To zero the roll axis of a robot's forearm, a probe presses a gauge cartridge's pin into a notch on the turning wrist; this part holds the cartridge (thread M8, 8 mm long; at rest its pin ends 14.5 mm below the shoulder) on the fixed forearm. The forearm offers a flat seat 60 mm from the roll axis. From a datum near the seat's middle, along the axis, it has M5 threads at ±9 mm and pressed 4 mm dowels at ±20 mm, which stand out 5 mm and whose spacing scatters by 0.1 mm. The seat ends 43 mm forward; beyond it lie a reducer and the turning wrist, both up to 59 mm in radius. The notch is 90 mm forward of the datum. The probe pushes with up to 100 N, and sideways position must repeat within 0.05 mm. Dust and spatter reach it. Yearly need: 200.

The bar has to reach 47 mm past its seat without touching anything that turns. A straight, flat underside does that, with 1 mm of air over the reducer.

It is 128 x 20 x 15 mm in 6061. At 100 N the overhang sees 4.7 N m on 750 mm³, or 6 MPa, and gives about 0.01 mm. The 15 mm also takes the whole cartridge thread, and keeps the tip of the resting pin 0.5 mm inside the bar, clear of the turning wrist.

Two round dowel holes would jam on the scatter of the pins. So the forward hole is round and the rear one is a slot, 4 mm across and 4.5 long, that points at the other. A pin's play of 0.008 mm lets the bar shift by 0.004 mm each way. Over 40 mm it also turns the bar by 0.2 mrad, or 0.014 mm at the gauge, 70 mm ahead of the round hole. Together that is 0.018 mm each way, or 0.036 mm of the 0.05 mm allowed. The screws have clearance and only clamp.

The outline is laser-cut. Slot, holes and thread are then cut in one set-up on the mill, which keeps them true to each other.

The model, in build123d:

```python
"""Gauge bar."""

import math
from collections import namedtuple
from build123d import *

LEAD = 0.5  # lead-in of seats and spigots
DOWEL_ROOM = 0.25  # each way along a dowel's slot
DRILL_POINT = 140
PITCH = {3: 0.5, 4: 0.7, 5: 0.8, 6: 1, 8: 1.25, 10: 1.5, 12: 1.75, 14: 1.5, 20: 2.5, 25: 1.5, 36: 1.5, 40: 1.5, 48: 1.5}
CLEAR = {3: 3.4, 4: 4.5, 5: 5.5, 6: 6.6, 8: 9, 10: 11, 12: 13.5, 20: 22}
X, Y, Z, O = Vector(1, 0, 0), Vector(0, 1, 0), Vector(0, 0, 1), Vector(0, 0, 0)


def facing(way, at=O, across=None):
    """The plane through a point that looks along way."""
    return Plane(Vector(at), x_dir=across or (Y if abs(way.X) > 0.9 else Z if abs(way.X) > 0.6 else X), z_dir=way)


def place(way, at=O, across=None):
    return Location(facing(way, at, across))


def outline(points, on=Plane.XY):
    """A polygon; a third number rounds that corner."""
    with BuildSketch(on) as sketch:
        with BuildLine():
            Polyline([p[:2] for p in points], close=True)
        make_face()
        for u, v, r in (p for p in points if len(p) == 3):
            fillet(sketch.vertices().sort_by_distance((u, v, 0))[0], r)
    return sketch.sketch


def oblong(on, wide, high, r=0):
    with BuildSketch(on) as sketch:
        if 2 * r == wide == high:
            Circle(r)
        elif 2 * r == min(wide, high):
            SlotOverall(max(wide, high), 2 * r, rotation=90 * (high > wide))
        elif r:
            RectangleRounded(wide, high, r)
        else:
            Rectangle(wide, high)
    return sketch.sketch


def spin(points, on=Plane.XY, mode=Mode.ADD):
    """Revolves (radius, height) points about the plane's normal."""
    revolve(outline(points, Plane(on.origin, x_dir=on.x_dir, z_dir=-on.y_dir)), Axis(on.origin, on.z_dir), mode=mode)


def steps(start, *rows):
    """(radius, height) points of a stepped round from rows of (diameter, up to) or (diameter, up to, end diameter)."""
    points = []
    for d, end, *taper in rows:
        points += [p for p in ((d / 2, start), ((taper or [d])[0] / 2, end)) if p not in points[-1:]]
        start = end
    return points


Cut = namedtuple("Cut", "name kind way points size depth cored", defaults=(0,))


def arc_slot(track):
    with BuildSketch() as sketch:
        with BuildLine(mode=Mode.PRIVATE):
            middle = CenterArc((0, 0), track.r, track.start, track.end - track.start)
        SlotArc(middle, track.wide)
    return sketch.sketch


def cutter(cut):
    with BuildPart() as part:
        if cut.kind == "groove":
            snap = cut.size
            spin(steps(0, (snap.groove, cut.depth), (2 * snap.d - snap.groove, 0)))
        elif cut.kind == "track":
            extrude(arc_slot(cut.size), cut.depth, dir=-Z)
        elif cut.kind == "notch":
            wide, high, r = cut.size
            loft([oblong(Plane.XY, wide, high, r), oblong(Plane.XY.offset(0.05 - r), wide - 2 * r + 0.1, high - 2 * r + 0.1, 0.05)], ruled=True)
        elif isinstance(cut.size, tuple):
            extrude(oblong(Plane.XY, *cut.size), cut.depth if cut.kind == "face" else -cut.depth)
        else:
            spin(cutter_section(cut))
    return part.solid()


def copies(piece, places):
    return [at * piece for at in places]


def machine(cuts):
    if cuts:
        add([tool for cut in cuts for tool in copies(cutter(cut), [place(cut.way, p) for p in cut.points])], mode=Mode.SUBTRACT)


def pilot_hole(cut):
    """Diameter and full depth of the drilled hole under a thread or a reamed fit."""
    if cut.kind.startswith("tap"):
        return round(cut.size - PITCH[cut.size], 2), cut.depth + 3 * PITCH[cut.size] * (cut.kind == "tap")
    if cut.kind.startswith("ream"):
        return round(cut.size - 0.2, 1), cut.depth + (cut.kind == "ream")
    return cut.size, cut.depth


def cutter_section(cut):
    r = cut.size / 2
    if cut.kind in ("face", "back face"):
        return [(0, 0), (r, 0), (r, cut.depth), (0, cut.depth)]
    if cut.kind == "seat":
        return [(0, 0), (r + LEAD, 0), (r, -LEAD), (r, -cut.depth), (0, -cut.depth)]
    if cut.kind in ("tap", "ream", "blind"):
        core, deep = pilot_hole(cut)
        point = core / 2 / math.tan(math.radians(DRILL_POINT / 2)) * (core <= 25)
        below = [(core / 2, -cut.depth), (core / 2, -deep)] if deep > cut.depth else []
        return [(0, 0), (r, 0), (r, -cut.depth), *below, (0, -deep - point)]
    return [(0, 0), (r, 0), (r, -cut.depth), (0, -cut.depth)]


def dowel_slot(d, upright=False):
    """H7 across. It points at the other dowel and takes up the scatter of their distance."""
    long = d + 2 * DOWEL_ROOM
    return (d, long, d / 2) if upright else (long, d, d / 2)


def plate(sketch, thick, cuts=()):
    with BuildPart() as part:
        extrude(sketch, thick, dir=Z)
        machine(cuts)
    return part.part


GAUGE_BAR = (128, 20, 15)
GAUGE_REACH = 90
GAUGE_BAR_SCREWS, GAUGE_BAR_PINS = [X * -9, X * 9], [X * -20, X * 20]
GAUGE_BAR_CUTS = [Cut("screw holes", "hole", -Z, GAUGE_BAR_SCREWS, CLEAR[5], GAUGE_BAR[2]),
                  Cut("pin slot", "slot", -Z, GAUGE_BAR_PINS[:1], dowel_slot(4), 6),
                  Cut("pin hole", "ream through", -Z, GAUGE_BAR_PINS[1:], 4, GAUGE_BAR[2]),
                  Cut("gauge thread", "tap through", -Z, [X * GAUGE_REACH], 8, GAUGE_BAR[2])]

long, wide, thick = GAUGE_BAR

result = plate(oblong(facing(Z, X * (GAUGE_REACH + (wide - long) / 2)), long, wide, 4), thick, GAUGE_BAR_CUTS)
```
